- Finger handle on the nose of a plug-in optical transceiver: it works the latch, then pulls the module out.
- mm: x back from the cage's stop, z up from the shell's underside, y from centre.
- Pivot x -7.1, z 0.5; two half-knurled pins, 1 x 3, turn in nose lugs y 3.7–5.05. Swing: 90°, forward and down.
- Nose flanks y ±6.2; top z 9.4, up to a shoulder at x -3.7 (y 5.45–6.2 on each side, to z 10.5) that stops the handle when shut; a sill at z 1.65 behind x -6.55 can stop the swing. Plugs fill z 2.55–7.25.
- Dimples in the flanks: x -7.75, z 7.3, R1.2, 0.04 deep.
- Latch tip: 7.2 wide, top z 0.05, front x -8.2. It stays up until 60°, as a fitted plug stops the swing near 50°; by 90° it is about 0.6 lower.
- Room when shut: 14.25 wide, to z 11 and x -10.
- Pull: 30 N, spread by a finger.
- 500,000 a year.

Cam, arms, crossbar and detent can be one nickel-plated zinc casting, which saves joints where there is no room for them. With 0.1 of play and arms 0.65 thick outside the flanks, it is 13.9 wide.

The crossbar passes 0.1 over the nose and is 2.5 x 1.0, with arrows in a 0.1 relief. Under 30 N the moment is 30 x 12.6 / 8 = 47 N·mm, so about 140 MPa at 0.9 thickness.

A lower bar joins the arms beneath the plugs and carries the cam, 7.2 wide. The cam is a 0.45 radius about the pivot for 61°, so the latch doesn't move; then a flat takes over and presses the tip down. Square heels on the ears meet the sill at 90°. Domes inside the arms bite 0.04 into the dimples and keep the handle shut. The pin seats are drilled after casting, with a small countersink to lead in the knurl.

The model, in CadQuery:

```python
"""Bail."""

from math import atan, cos, radians, sin, sqrt, tan
import cadquery as cq

LENGTH = 47.5
PLAY = 0.1
NOSE_W = 13.9
PORT_PITCH = 6.25
PORTS = (PORT_PITCH / 2, -PORT_PITCH / 2)
EAR_Z = 8
LIP_TOP = 9.4
CATCH_X = -3.7
PIVOT_X = -7.1
PIVOT_Z = 0.5
PIN_D = 1
HUB_R = 1.15
FRONT_X, ARM_X, ARM_T, KNEE_Z = -8.5, -5, 0.65, 6.5
BAR_FRONT, BAR_REAR, BAR_Z, BAIL_TOP, BAIL_R = -6.2, CATCH_X, LIP_TOP + PLAY, 10.5, 0.7
ARM_Y = NOSE_W / 2 - ARM_T
FLANK_Y, LUG_Y = ARM_Y - PLAY, (3.7, 5.05)
CAM_R, CAM_TOP, DWELL = 0.45, 2.4, 61  # the latch's tip stays up for DWELL degrees, further than a fitted plug lets the bail go
NUB_X, NUB_Z, NUB_R, NUB_BITE = -7.8, 7.3, 1.2, 0.04  # the detent
SILL_Z = PIVOT_Z + HUB_R
FIELD_L, FIELD_W, FIELD_DEPTH, ARROW_L, ARROW_W, DOT_R = 2, 12.2, 0.1, 1.3, 3, 0.5
TIP_W = 7.2


def slab(x0, x1, z0, z1, width):
    """A block from edge to edge, centred across the bail."""
    return cq.Workplane("XY", origin=(x0, 0, z0)).box(x1 - x0, width, z1 - z0, centered=(False, True, False))


def knee_middle(x0, x1):
    """The middle of the arc that leaves (x0, KNEE_Z) upright and ends at (x1, BAIL_TOP)."""
    dx, dz = x1 - x0, BAIL_TOP - KNEE_Z
    r, half = (dx**2 + dz**2) / (2 * dx), atan(dx / dz)
    return x0 + r * (1 - cos(half)), KNEE_Z + r * sin(half)


def arm_outline():
    """A bail arm from the side."""
    bottom = PIVOT_Z - HUB_R
    return (
        cq.Workplane("XZ")
        .moveTo(FRONT_X, KNEE_Z)
        .lineTo(FRONT_X, bottom)
        .lineTo(ARM_X - 1, bottom)
        .tangentArcPoint((ARM_X, bottom + 1), relative=False)
        .lineTo(ARM_X, KNEE_Z)
        .threePointArc(knee_middle(ARM_X, BAR_REAR), (BAR_REAR, BAIL_TOP))
        .lineTo(BAR_FRONT, BAIL_TOP)
        .threePointArc(knee_middle(FRONT_X, BAR_FRONT), (FRONT_X, KNEE_Z))
        .close()
    )


def nubs():
    """Two domes inside the bail's arms, which click into dimples of the nose"""
    return (
        cq.Workplane("XY")
        .pushPoints([(NUB_X, side * (FLANK_Y - NUB_BITE + NUB_R), NUB_Z) for side in (1, -1)])
        .sphere(NUB_R)
        .intersect(cq.Workplane("XY").box(LENGTH, 2 * ARM_Y, LENGTH))
    )


def bail_casting():
    rear = PIVOT_X + CAM_R
    bar_x = (BAR_FRONT + BAR_REAR) / 2

    # Arms and crossbar
    bail = arm_outline().extrude(NOSE_W / 2, both=True)
    bail = bail.union(slab(BAR_FRONT, BAR_REAR, BAR_Z, BAIL_TOP, 2 * ARM_Y))
    opening = cq.Workplane("YZ").rect(2 * ARM_Y, 2 * BAR_Z).extrude(FRONT_X).edges("|X").fillet(0.3)
    frame = cq.Workplane("YZ").rect(NOSE_W, 2 * BAIL_TOP).extrude(FRONT_X).edges("|X").fillet(BAIL_R).cut(opening)
    bail = (
        bail.intersect(frame)
        .cut(slab(FRONT_X, BAR_FRONT, EAR_Z, BAIL_TOP, 2 * ARM_Y))
        .union(nubs())
    )

    # Lower bar, with the cam in its middle: round for the dwell, then a flat that presses the latch's tip down
    bail = bail.union(slab(FRONT_X, rear, SILL_Z + PLAY, CAM_TOP, 2 * ARM_Y))
    x, z = PIVOT_X - CAM_R * sin(radians(DWELL)), PIVOT_Z - CAM_R * cos(radians(DWELL))
    cam = (
        cq.Workplane("XZ")
        .moveTo(rear, PIVOT_Z)
        .lineTo(rear, CAM_TOP)
        .lineTo(FRONT_X, CAM_TOP)
        .lineTo(FRONT_X, z + (x - FRONT_X) * tan(radians(DWELL)))
        .lineTo(x, z)
        .threePointArc((PIVOT_X, PIVOT_Z - CAM_R), (rear, PIVOT_Z))
        .close()
        .extrude(TIP_W / 2, both=True)
    )
    bail = bail.union(cam)

    # Ears, whose square heels meet the nose at the end of the swing
    ear = (
        cq.Workplane("XZ", origin=(0, -LUG_Y[1] - PLAY, 0))
        .moveTo(FRONT_X, CAM_TOP)
        .lineTo(FRONT_X, PIVOT_Z - HUB_R)
        .lineTo(PIVOT_X + HUB_R, PIVOT_Z - HUB_R)
        .lineTo(PIVOT_X + HUB_R, PIVOT_Z)
        .tangentArcPoint((rear, PIVOT_Z + sqrt(HUB_R**2 - CAM_R**2)), relative=False)
        .lineTo(rear, CAM_TOP)
        .close()
        .extrude(ARM_Y - LUG_Y[1] - PLAY)
    )
    bail = bail.union(ear).union(ear.mirror("XZ"))

    # Cast relief on the crossbar: an arrow out, an arrow in and a pip
    field = cq.Workplane("XY", origin=(bar_x, 0, BAIL_TOP)).rect(FIELD_L, FIELD_W)
    for port, tip in zip(PORTS, (-ARROW_L / 2, ARROW_L / 2)):
        field = field.polyline([(-tip, port + ARROW_W / 2), (tip, port), (-tip, port - ARROW_W / 2)]).close()
    bail = bail.cut(field.extrude(-FIELD_DEPTH))
    pip = cq.Workplane("XZ", origin=(bar_x, 0, BAIL_TOP + FIELD_DEPTH - DOT_R)).sphere(DOT_R)
    return bail.union(pip)


bail = bail_casting()
for plane, y in ("ZX", NOSE_W / 2), ("XZ", -NOSE_W / 2):
    bail = bail.copyWorkplane(cq.Workplane(plane, origin=(PIVOT_X, y, PIVOT_Z))).cskHole(
        PIN_D, PIN_D + 0.4, 90, NOSE_W / 2 - LUG_Y[1]
    )

result = bail
```
